Three beams tie the side rails of a rover's welded body frame. The rails are 25 mm square aluminium tube, with their inner faces 356 mm apart. Measure from the beam's middle.

Two beams lie under the deck. Through its 1.5 mm sheet they carry a plate that holds a 10 kg robot arm and the post of a balance bar. M5 screws come down into each beam at 30 and 115 mm either side of the middle. The third beam lies at the floor, turned over, and takes M5 floor screws at 115 mm either side.

The screwed face must lie flush with the rails, as the sheet rests on both. Nobody can reach behind it.

At worst an upper beam takes 770 N up or down and 360 N fore and aft, half at each inner screw. It works outdoors in dust and rain. We need six a year.

The beam has to be flush with 25 mm rails and weld to them, so I use the same kind of stock: 6061-T6 square tube, 25 × 25 × 1.5 mm, sawn square to 356 mm.

The inner screws are the weak section. Vertically, 385 N × 148 mm is 57 N m, which gives about 67 MPa beside the hole. Fore and aft, 180 N × 148 mm adds 26 MPa. The sum, about 93 MPa, falls in the middle, where the tube keeps its temper away from the welds.

A 1.5 mm wall holds less than two turns of an M5 thread, and no nut can be held behind it. Each hole is therefore 7 mm, sunk to 7.8 mm, for a blind rivet nut that sits flush under the sheet.

All three beams get the same four holes. The floor beam leaves its inner two idle, which is cheaper than a second pattern. The holes are drilled after welding, so that heat can't pull them out of line, and the frame is then powder coated.

The model, in CadQuery:

```python
"""Cross beam."""

import cadquery as cq

FRAME_X = 203
TUBE, TUBE_WALL = 25, 1.5  # welded square tube
RIVET_NUT_D = 7
RIVET_NUT_HEAD = 7.8
END_RAIL_L = 2 * (FRAME_X - TUBE)
BEAM_HOLES = (-115, -30, 30, 115)
length = END_RAIL_L

result = (
    cq.Workplane("YZ")
    .rect(TUBE, TUBE)
    .rect(TUBE - 2 * TUBE_WALL, TUBE - 2 * TUBE_WALL)
    .extrude(length / 2, both=True)
    .faces(">Z")
    .workplane(origin=(0, 0, 0))
    .pushPoints([(x, 0) for x in BEAM_HOLES])
    .cskHole(RIVET_NUT_D, RIVET_NUT_HEAD, 90, depth=2 * TUBE_WALL)
)
```
